- Passes a gearmotor's torque to the hollow acetal roller that turns round it.
- Motor shaft: 4 mm, with a flat 1.5 mm from its axis.
- Roller: an inner web 9.5 mm thick with a plain 14 mm bore, on the same axis.
- Datum: the web's face on the motor's side. The shaft reaches 7.5 mm in from there, with its flat all the way.
- Screw heads on the motor's mount stand 0.8 mm outside that face, so nothing may stand out there.
- Torque: 0.3 N m in use and 0.6 N m when the roller jams, in both directions.
- The motor slides in from its own side during assembly, and must come out again.
- Dry, inside the sealed roller. 300 a year.

The shaft's flat is the hard spot. At 0.6 N m it presses on half its width, 1.3 mm, with a lever of about 0.9 mm: some 680 N on 1.3 × 7.5 mm, or 70 MPa on average. Acetal would yield, so the shaft can't drive the roller directly. Brass holds.

At the outside the same torque is only 0.6 / 0.007 = 86 N, spread over the whole bore, and acetal carries that easily. The hub is therefore a plain plug that fills the web, 9.5 mm long and flush at both ends. A knurl 14.1 mm across bites into the 14 mm bore, and one end is tapered to start the press.

The D-shaped hole is 4.1 mm wide, with its flat 1.55 mm from the axis, so the motor slides in and out. It is broached after the plug has been turned from bar.

CAD program (CadQuery, mm):

```python
"""Roller hub. Knurled and pressed into the roller's web; it takes the motor's flat, which would strip the acetal.

z runs along the axis from the roller's middle, with the motor toward +z; the web's face on the motor's side is at z = -17.5.
"""

import cadquery as cq

ROLLER_L = 112
CORE_WEB = (-27, -17.5)
ROLLER_HUB_D = 14


def turned(*points):
    """The solid of an outline (r, z) revolved about z."""
    return cq.Workplane("XZ").polyline(points).close().revolve(360, (0, 0), (0, 1))


def flatted(d, flat):
    """A D-shaped section with its flat toward +x."""
    return cq.Sketch().circle(d / 2).push([(flat + d / 2, 0)]).rect(d, d, mode="s").reset()


ROLLER_HUB_PROFILE = ((0, CORE_WEB[0]), (ROLLER_HUB_D / 2 + 0.05, CORE_WEB[0]), (ROLLER_HUB_D / 2 + 0.05, CORE_WEB[1] - 0.6), (ROLLER_HUB_D / 2 - 0.55, CORE_WEB[1]), (0, CORE_WEB[1]))
HUB_HOLE = (4.1, 1.55)  # the gearmotor's 4 mm D shaft

hub = turned(*ROLLER_HUB_PROFILE).cut(
    cq.Workplane("XY").placeSketch(flatted(*HUB_HOLE)).extrude(ROLLER_L, both=True)
)

result = hub
```
